This pad carries a machine rail above its post and lets it be levelled. The rail's flat underside, 124 mm wide, lies on the pad's top, with two T-slots 25 mm to either side of the middle that hold nuts for M6 screws from below. The post's top plate lies 38 mm under the rail and has 16 mm holes 55 mm to either side for M12 studs, which end flush under the rail and are set with nuts. An M4 earth terminal, 10 mm wide, must be reachable beside the rail, whichever way round the pad is fitted. The load is 800 N; roller axles pass 13 mm above the pad's top; 1,800 a year, for dusty workshops.

The studs have to screw into something, and that sets the thickness: 12 mm of S235 gives an M12 thread one diameter of engagement. Even if the rail pressed only on the middle, the bending would be 800 x 110/4/1,200, about 18 MPa.

The blank is laser-cut to 150 x 50 mm, drilled and tapped in a jig, and zinc plated. Its length leaves 13 mm beside the rail at each end. There an M4 thread sits 68 mm from the middle and 15 mm off the centreline, so that a 10 mm terminal clears the rail's edge by 1 mm. A second one lies diagonally opposite, which makes the pad the same after half a turn.

The 6.6 mm holes for the rail's screws lie at 25 mm, inside the studs.

CAD program (CadQuery, mm):

```python
"""Levelling pad."""

import cadquery as cq

SIDES = (-1, 1)
CLEAR = {3: 3.4, 4: 4.5, 5: 5.5, 6: 6.6, 8: 9, 12: 13.5}
PAD, PAD_T = (150, 50), 12
STUD_X = 55
PAD_BOND = (68, 15)  # where a rail's earth wire is screwed on
RAIL_SLOT = 25

pad = (
    cq.Workplane("XY")
    .box(*PAD, PAD_T, centered=(True, True, False))
    .edges("|Z")
    .fillet(5)
    .faces(">Z")
    .workplane(origin=(0, 0, PAD_T))
    .pushPoints([(s * STUD_X, 0) for s in SIDES])
    .hole(12)
    .pushPoints([(s * RAIL_SLOT, 0) for s in SIDES])
    .hole(CLEAR[6])
    .pushPoints([(s * PAD_BOND[0], s * PAD_BOND[1]) for s in SIDES])
    .hole(4)
)

result = pad
```
